A rotating brush sweeps apples off a panel below a belt drum. One arm at each end of the drum carries it.

- Datum: drum axis. The brush axis is 165.7 mm rearward and 236.6 mm down.
- Both shafts are 20 mm and run in two-bolt flange bearings with M10 bolts 90 mm apart; the drum's are upright.
- The drum's bearing sits inside a side wall whose slots let it move 8 mm up or down to tension the belt. The arm lies outside that wall.
- A chain 08B-1 drives the brush from the drum and must keep its tension when the drum moves.
- The chain's cover is open toward the arm. It reaches 50 mm beyond the drum axis and 58 mm beyond the brush axis, is 82 mm wide at the drum and 98 mm at the brush, and stands on two M6 posts, 100 and 190 mm from the drum axis.
- Brush load 100 N per arm. Wet fruit. 80 a year.

The chain keeps its tension only if both shafts move together. So the arm shares the drum bearing's bolts: when the drum is shifted in the wall's slots, arm, brush and chain go with it, and the 288.9 mm between the axes never changes.

As a beam the arm is lightly loaded. 100 N at 289 mm gives 29 N m, about 4 MPa in a plate 82 x 6 mm. The width comes from the second job, closing the chain cover from behind. The outline follows the cover's open side and widens at the drum to take in the upright bearing bolts.

I cut it from 6 mm mild steel by laser, thick enough for the posts' M6 threads. It is then painted, with the threads kept clear, because bare mild steel would rust beside wet fruit. Both shaft holes are 26 mm, 3 mm clear all round. The brush bearing's bolts lie along the arm, where there is most material. The plate is flat, so the same part also serves the other end, where its two threads stay empty.

CAD program (OpenSCAD, mm):

```openscad
// Brush arm. Drawn about the lower drum; it also closes the chain guard from behind.

$fn = 96;

CHAIN_PITCH = 12.7;
PINION_TEETH = 15;
BRUSH_TEETH = 18;
BRUSH_LINKS = 62;
SHAFT_D = 20;
FLANGE_BOLT = 45;
BRUSH_ANGLE = -55;
BRUSH_ARM_T = 6;
GUARD_POSTS = [100, 190];
CHAIN_GUARD_ENDS = [50, 58];  // at the drum and at the brush
CHAIN_GUARD_HALF = [41, 49];
CLEAR_M10 = 11;
SIDES = [-1, 1];

function polar(r, angle, centre = [0, 0]) = centre + r * [cos(angle), sin(angle)];

function turned_by(point, angle, centre = [0, 0]) =
    polar(point[1], angle + 90, polar(point[0], angle, centre));

function pitch_r(teeth) = CHAIN_PITCH / 2 / sin(180 / teeth);

// Centre distance from the pinion, refined step by step until the chain closes.
function chain_centres(teeth, links, steps = 40) =
    steps == 0 ? links * CHAIN_PITCH / 2 :
    let (
        centres = chain_centres(teeth, links, steps - 1),
        lean = asin((pitch_r(PINION_TEETH) - pitch_r(teeth)) / centres),
        run = centres * cos(lean) / CHAIN_PITCH,
        wrap = teeth * (0.5 - lean / 180)
    )
    centres + (links - 2 * run - wrap - PINION_TEETH * (0.5 + lean / 180)) * CHAIN_PITCH / 2;

BRUSH_CENTRES = chain_centres(BRUSH_TEETH, BRUSH_LINKS);

function unit(v) = v / norm(v);

// Points of the arc that rounds corner p between its neighbours.
function corner_arc(before, p, after, radius) =
    let (
        a = unit(before - p),
        b = unit(after - p),
        half = acos(a * b) / 2,
        centre = p + unit(a + b) * radius / sin(half),
        from = p + a * radius / tan(half) - centre,
        turn = sign(a[1] * b[0] - a[0] * b[1]) * (180 - 2 * half),
        first = atan2(from[1], from[0]),
        n = max(2, ceil(abs(turn) * $fn / 360))
    )
    [for (i = [0 : n]) polar(radius, first + turn * i / n, centre)];

// A closed outline through [[x, y], corner radius].
module outline(corners) {
    n = len(corners);
    polygon([
        for (i = [0 : n - 1])
            each corner_arc(corners[(i + n - 1) % n][0], corners[i][0],
                            corners[(i + 1) % n][0], corners[i][1])
    ]);
}

module holes(points, d) {
    for (p = points) translate(p) circle(d = d);
}

function along(u, v = 0) = turned_by([u, v], BRUSH_ANGLE);

start = -CHAIN_GUARD_ENDS[0];
end = BRUSH_CENTRES + CHAIN_GUARD_ENDS[1];
near = CHAIN_GUARD_HALF[0];
far = CHAIN_GUARD_HALF[1];

module arm() {
    linear_extrude(BRUSH_ARM_T)
        difference() {
            outline([
                [[-32, 66], 10],
                [along(start, -near), 3],
                [[-32, -66], 10],
                [along(70, -near - 4), 20],
                [along(end, -far), 3],
                [along(end, far), 3],
                [along(0, near + 2), 10],
                [[22, 72], 10]
            ]);
            holes([[0, 0], along(BRUSH_CENTRES)], SHAFT_D + 6);
            holes([for (s = SIDES) [0, s * FLANGE_BOLT]], CLEAR_M10);
            holes([for (s = SIDES) along(BRUSH_CENTRES + s * FLANGE_BOLT)], CLEAR_M10);
            holes([for (u = GUARD_POSTS) along(u)], 6);
        }
}

arm();
```
